This is the high-pressure plunger of a hand pump in a floor jack, one per jack and 1,000 a year. Heights are from the pump base's top face: a fixed barrel, 14 mm in bore with an O-ring and back-up ring, runs from 16 mm below to 33 mm above, and the oil well under it ends 47 mm below. A hardened steel roller, 26 mm in diameter with 8.6 mm of flat width, presses on the plunger's top at 82 mm and drives it down 40 mm, or 41 at the handle's stop. Its contact wanders up to 4 mm off the plunger's axis. Oil pressure reaches 55 MPa. A coil spring round the barrel, 38 mm outside and 33 inside, must lift the plunger again.

At 55 MPa the oil pushes back with 8.5 kN, and the roller's line contact reaches about 1,650 MPa. The top must therefore be hard, and so must the stem that rubs in the seal. The plunger is turned in 16MnCr5, case-hardened to 58 HRC and ground.

The stem is 13.96 mm, so only 0.04 mm is left in the bore for the seal to creep into. It is 79 mm long under the head. At the top of the stroke 36 mm of it is still guided in the barrel; at the bottom its tip stays 3 mm off the well's floor.

A 38 mm head catches the whole of the spring. At 6 mm thick it clears the barrel by 2 mm at the handle's stop. The roller's contact always lies over the stem, so the head is hardly bent. A small cone strengthens the corner under it, and a tapered tip leads the plunger through the O-ring.

The part in FreeCAD (millimetres):

```python
"""Small plunger."""

import FreeCAD as App
import Part
from FreeCAD import Vector

PLUNGER_HEAD = 6
PLUNGER_L = 79
PLUNGER_PLAY = 0.04


def half(*points):
    """Half section of a round piece about z, from (diameter, z) corners."""
    corners = [Vector(d / 2, 0, z) for d, z in points]
    return Part.Face(Part.makePolygon(corners + corners[:1]))


def make_plunger(bore):
    """z = 0 is the top of its head."""
    d, tip = bore - PLUNGER_PLAY, -PLUNGER_HEAD - PLUNGER_L
    return half(
        (0, tip),
        (d - 2, tip),
        (d, tip + 2.5),
        (d, -PLUNGER_HEAD - 0.8),
        (d + 1.6, -PLUNGER_HEAD),
        (38, -PLUNGER_HEAD),
        (38, -1),
        (36, 0),
        (0, 0),
    ).revolve(Vector(0, 0, 0), Vector(0, 0, 1), 360)


result = make_plunger(bore=14)
Part.show(result)
```
